Between each eight-port circuit board of a patch panel and the steel deck under it goes one separating part. Datum: panel face y = 0, board centre x = 0.

- Board: 130 mm wide, y = 5 to 64. Plastic stakes hang under it as far back as y = 10.
- Solder tails stand 0.8 mm below the board and must stay at least 1 mm off the steel. The gap can't exceed 2.2 mm.
- Ports are 15.9 mm apart. At each, jack tails lie within 3.6 mm of its centre line at y = 18.5 and 21, and terminal tails on the line from y = 26 to 54.
- Terminal strips, 6.2 mm wide, stand on the board over those lines from y = 23.2 to 56.8. A tool pushes on them with 100 N, which must reach the deck.
- Deck collars, 4.2 mm across and 1.1 mm high, rise at x = ±31.8, y = 39 and ±55.65, y = 60.
- V-0. We need 120,000 a year.

With 0.8 mm tails and 1 mm of clearance the gap is at least 1.8 mm. A 2 mm sheet gives 1.2 mm under the tails and stays inside the 2.2 mm limit. Polycarbonate V0 is tough enough for the tool's blows, and a flat shape needs no mould: a steel-rule die cuts it.

The part is a comb, 128 mm wide, from y = 17 to 65.5. A 4.8 mm slot under each strip clears the tails and solder, yet leaves 0.7 mm of the strip's width backed on each side. Over the 32.8 mm behind the front bays that is about 46 mm², so 100 N presses with some 2 MPa. Wider bays, 10 x 7 mm, clear the jack tails at the front.

The two rear collars stand in the ends of the outer slots and the two front ones in 4.8 mm holes, with 0.3 mm all round. They place the sheet before any screw goes in. The narrowest webs are about 3.1 mm, which such a die cuts cleanly.

CAD program (FreeCAD, mm):

```python
"""Insulator."""

import FreeCAD as App
import Part
from FreeCAD import Vector


PORT_PITCH = 15.9
PORTS = 8
SCREW_Y = (39, 60)
PAD_W, PAD_T, PAD_Y, PAD_SLOT, PAD_BAY = 128, 2, (17, 65.5), 4.8, (10, 7)


def row(count, pitch):
    return [(i - (count - 1) / 2) * pitch for i in range(count)]


PORT_X = row(PORTS, PORT_PITCH)
WEB_X = row(PORTS - 1, PORT_PITCH)
FRONT_SCREWS = [(x, SCREW_Y[0]) for x in (WEB_X[1], WEB_X[-2])]


def port_opening(x):
    r = PAD_SLOT / 2
    bay = PAD_BAY[0] / 2
    front, shoulder, end = PAD_Y[0], PAD_Y[0] + PAD_BAY[1], SCREW_Y[1]
    sides = Part.makePolygon([
        Vector(x - r, end, 0),
        Vector(x - r, shoulder, 0),
        Vector(x - bay, shoulder, 0),
        Vector(x - bay, front, 0),
        Vector(x + bay, front, 0),
        Vector(x + bay, shoulder, 0),
        Vector(x + r, shoulder, 0),
        Vector(x + r, end, 0),
    ])
    arc = Part.Arc(Vector(x + r, end, 0), Vector(x, end + r, 0), Vector(x - r, end, 0))
    outline = Part.Wire(sides.Edges + [arc.toShape()])
    return Part.Face(outline).extrude(Vector(0, 0, PAD_T))


pad = Part.makeBox(PAD_W, PAD_Y[1] - PAD_Y[0], PAD_T, Vector(-PAD_W / 2, PAD_Y[0], 0))

# room for each port's solder tails
openings = [port_opening(x) for x in PORT_X]
holes = [Part.makeCylinder(PAD_SLOT / 2, PAD_T, Vector(x, y, 0)) for x, y in FRONT_SCREWS]

result = pad.cut(openings + holes).removeSplitter()
Part.show(result)
```
